One side of a truck's cabinet needs a removable cover over its control bay, wrapping from the front round to the back. The cabinet is 345 mm deep and its side lies 510 mm from the centre, with corner radii of 70 in front and 28 behind. The front and rear panels end 421 mm from the centre, a lower cover ends 512.5 mm above the floor, and the roof starts at 928. Frame posts 20 mm deep stand just inside front and rear, from 401.5 to 441.5 mm from the centre; each has M5 threads 432 mm out, at heights of 528, 725 and 917. A technician takes the cover off sideways. It bears only its own weight and knocks, and 100 are made a year.

Front and rear flanges are parallel, so the cover slides on and off sideways as an open U. One sheet of 1.9 mm DC01 makes it: laser cut flat, then rolled at both corners, with no weld to dress on a visible face. It weighs about 3 kg, light enough for one person to hold while starting the screws.

The flanges end 422 mm from the centre and the height runs from 513.5 to 927, which leaves 1 mm to every neighbour. In front only 18 mm is flat before the 70 mm corner begins. The screw holes lie within that flat, so their heads seat squarely. Three holes in each flange are 6.5 mm for M5, as the posts belong to a welded frame. Edges are broken 0.3 mm by hand, because hands grip them at every service, and the cover is powder coated.

The part in FreeCAD (millimetres):

```python
"""Upper cover left."""

import FreeCAD as App
import Part
from FreeCAD import Vector

SKIN = 1.9
SHEET = 3.04
ROOMY = {5: 6.5, 6: 7.5}  # for screws that go into a weldment
EDGE_BREAK = 0.3  # cut edges are broken by hand
HALF_WIDTH, DEPTH, FRONT_RADIUS = 510, 345, 70
REAR_RADIUS = 28
SIDE_SEAM = 513
PANEL_TOP = 927
GAP = 1
SEAM_X = 421.5
COVER_SCREW_X = 432
RAIL_Z = (297, 689, 917)
UPPER_COVER_SCREW_Z = (528, 725, RAIL_Z[2])


def wrap(edge, thickness, z):
    """A strip that follows the cabinet's outline anticlockwise, round its corners."""
    front_x, front_y = HALF_WIDTH - FRONT_RADIUS, FRONT_RADIUS
    rear_x, rear_y = HALF_WIDTH - REAR_RADIUS, DEPTH - REAR_RADIUS
    up = Vector(0, 0, 1)

    def side(inset):
        x, y = HALF_WIDTH - inset, DEPTH - inset
        return [
            Part.makeLine(Vector(edge, inset, z), Vector(front_x, inset, z)),
            Part.makeCircle(FRONT_RADIUS - inset, Vector(front_x, front_y, z), up, 270, 360),
            Part.makeLine(Vector(x, front_y, z), Vector(x, rear_y, z)),
            Part.makeCircle(REAR_RADIUS - inset, Vector(rear_x, rear_y, z), up, 0, 90),
            Part.makeLine(Vector(rear_x, y, z), Vector(edge, y, z)),
        ]

    rear_end = Part.makeLine(Vector(edge, DEPTH, z), Vector(edge, DEPTH - thickness, z))
    front_end = Part.makeLine(Vector(edge, thickness, z), Vector(edge, 0, z))
    return Part.Face(Part.Wire(side(0) + [rear_end] + side(thickness)[::-1] + [front_end]))


def deburred(sheet, bottom, top, edge_break):
    """The cover with its outline broken on both faces; with 0, as the laser leaves it. Screw heads hide the round holes."""
    if not edge_break:
        return sheet
    seam = SEAM_X + GAP / 2
    outline = []
    for e in sheet.Edges:
        c = e.CenterOfMass
        on_rim = min(abs(c.z - bottom), abs(c.z - top), abs(c.x - seam)) < 1e-3
        if on_rim and e.Length > 2 * SHEET:
            outline.append(e)
    return sheet.makeChamfer(edge_break, outline)


def side_cover(bottom, top, screw_heights):
    """The right cover, from the front seam round both corners to the rear seam."""
    edge = SEAM_X + GAP / 2
    cover = wrap(edge, SKIN, bottom).extrude(Vector(0, 0, top - bottom))
    for z in screw_heights:
        # each screw hole goes through the front and the rear
        hole = Part.makeCylinder(ROOMY[5] / 2, DEPTH + 2, Vector(COVER_SCREW_X, -1, z), Vector(0, 1, 0))
        cover = cover.cut(hole)
    return cover.Solids[0]


def make_upper_cover_right(edge_break=EDGE_BREAK):
    bottom = SIDE_SEAM + GAP / 2
    return deburred(side_cover(bottom, PANEL_TOP, UPPER_COVER_SCREW_Z), bottom, PANEL_TOP, edge_break)


piece = make_upper_cover_right()

result = piece.mirror(Vector(0, 0, 0), Vector(1, 0, 0))
Part.show(result)
```
